Please design the soft edge that meets furniture first when our robot vacuum bumps into it. The machine weighs 2.4 kg and drives at 0.27 m/s, so a knock carries about 0.09 J. It happens many times a day, and must not mark skirting boards or chair legs.

The strip sits on the outside of an ABS bumper, a half ring centred 4.5 mm behind the body's centre. Its wall has a radius of 172.5 mm at 23 mm above the floor and leans inward by 0.6° as it rises. The wall's lower edge is at 23 mm, and an infrared window begins at 51 mm and must stay clear. The bumper ends 3 mm behind the body's centre. The machine has to pass between chair legs 400 mm apart. We need 50,000 a year, for indoor use.

A knock of 0.09 J is small, so a thin band is enough. What matters is that rubber, not hard plastic, touches the furniture.

The strip is EPDM, which ages well and can be made in a non-marking grade. It is pressed in a mould to the bumper's own curve. A straight strip would have to be held bent by its glue, and its ends would tend to lift.

The band is 7 mm high, from 28 to 35 mm above the floor, well below the window. It stands 1.8 mm proud, which makes the machine 348 mm across. Its back follows the wall's 0.6° lean, so the glue line is even. The long outer edges slope and are rounded to 0.8 mm, so that they don't catch and peel.

The ends stop 2 mm behind the body's centre, 1 mm short of the bumper's own ends. Cut square at full thickness, each would leave a 1.8 mm step where the machine is widest. A chair leg that rubs along the side as the machine backs away could catch there and peel the strip. So a flat tapers the last 10 mm of each end from 1.8 mm down to 0.5 mm thick, and only a 0.5 mm step is left. The long edges keep their slope there, but their rounding runs out. The band keeps its full thickness up to 8 mm ahead of the body's centre, and at the machine's sides the rubber stands 1.3 mm further out than the bumper's hard ends. With the whole taper ahead of that point, it would stand out by only 0.3 mm.

CAD program (build123d, mm):

```python
"""Bumper strip."""

import math
from build123d import *

DRAFT = 1
LEAST_DRAFT = 0.6
HEIGHT = 88
NOSE_Y = 4.5
BUMPER_R = 172.5
BUMPER_END = 3
BUMPER_Z0 = 23
BAND_Z0, BAND_Z1, BAND_T, BAND_END = 28, 35, 1.8, 2
TAPER_L, TIP_T = 10, 0.5  # the tapered length of each end, and the thickness left at its tip


def tan(degrees):
    return math.tan(math.radians(degrees))


def outline(*corners):
    """A polygon; a third number rounds that corner."""
    area = sum(a[0] * b[1] - a[1] * b[0] for a, b in zip(corners, corners[1:] + corners[:1]))
    face = Face(Wire.make_polygon([c[:2] for c in corners[::1 if area > 0 else -1]]))
    for x, y, r in (c for c in corners if len(c) == 3 and c[2]):
        face = face.fillet_2d(r, [face.vertices().sort_by_distance((x, y, 0))[0]])
    return face


def rect(x0, x1, y0, y1, r=0):
    return outline((x0, y0, r), (x1, y0, r), (x1, y1, r), (x0, y1, r))


def faces_of(shapes):
    return [f for s in (shapes if isinstance(shapes, (list, tuple)) else [shapes]) for f in s.faces()]


def prisms(shapes, start, end, draft=DRAFT, plane=Plane.XY):
    """Outlines drawn at start and extruded to end, narrowing on the way by the draft."""
    solids = []
    for face in faces_of(shapes):
        solid = Solid.extrude(Pos(0, 0, start) * face, (0, 0, end - start))
        if draft:
            walls = [f for f in solid.faces() if abs(f.normal_at().Z) < 0.5]
            solid = solid.draft(walls, Plane((0, 0, start), z_dir=(0, 0, end - start)), draft)
        solids.append(plane.location * solid)
    return solids


def prism(*sizes, **more):
    return prisms(*sizes, **more)[0]


def turned(*corners, at=(0, 0)):
    """A profile of (radius, z) revolved about an upright axis; its seam lies toward the tail."""
    return Pos(*at) * Solid.revolve(Plane.YZ.location * outline(*corners), 360, Axis.Z)


def bumper_r(z):
    return BUMPER_R - (z - BUMPER_Z0) * tan(LEAST_DRAFT)


def front_half(end=BUMPER_END):
    return prism(rect(-200, 200, -200, end), 0, HEIGHT, 0)


def between_tapers():
    """The room between two flats that lean with the wall and thin the band toward its ends."""
    half_width = lambda r, y: math.sqrt(r ** 2 - (y - NOSE_Y) ** 2)
    start = BAND_END - TAPER_L
    full, tip = half_width(BUMPER_R + BAND_T, start), half_width(BUMPER_R + TIP_T, BAND_END)
    slope = (full - tip) / TAPER_L
    front, back = full + slope * (start + 200), tip - slope
    return prism(outline((-front, -200), (front, -200), (back, BAND_END + 1), (-back, BAND_END + 1)), BUMPER_Z0, HEIGHT, LEAST_DRAFT)


r0, r1 = bumper_r(BAND_Z0), bumper_r(BAND_Z1)
with BuildPart() as strip:
    add(turned((r0, BAND_Z0), (r0 + BAND_T, BAND_Z0 + 0.8, 0.8), (r1 + BAND_T, BAND_Z1 - 0.8, 0.8), (r1, BAND_Z1), at=(0, NOSE_Y)) & front_half(BAND_END) & between_tapers())

result = strip.part
```
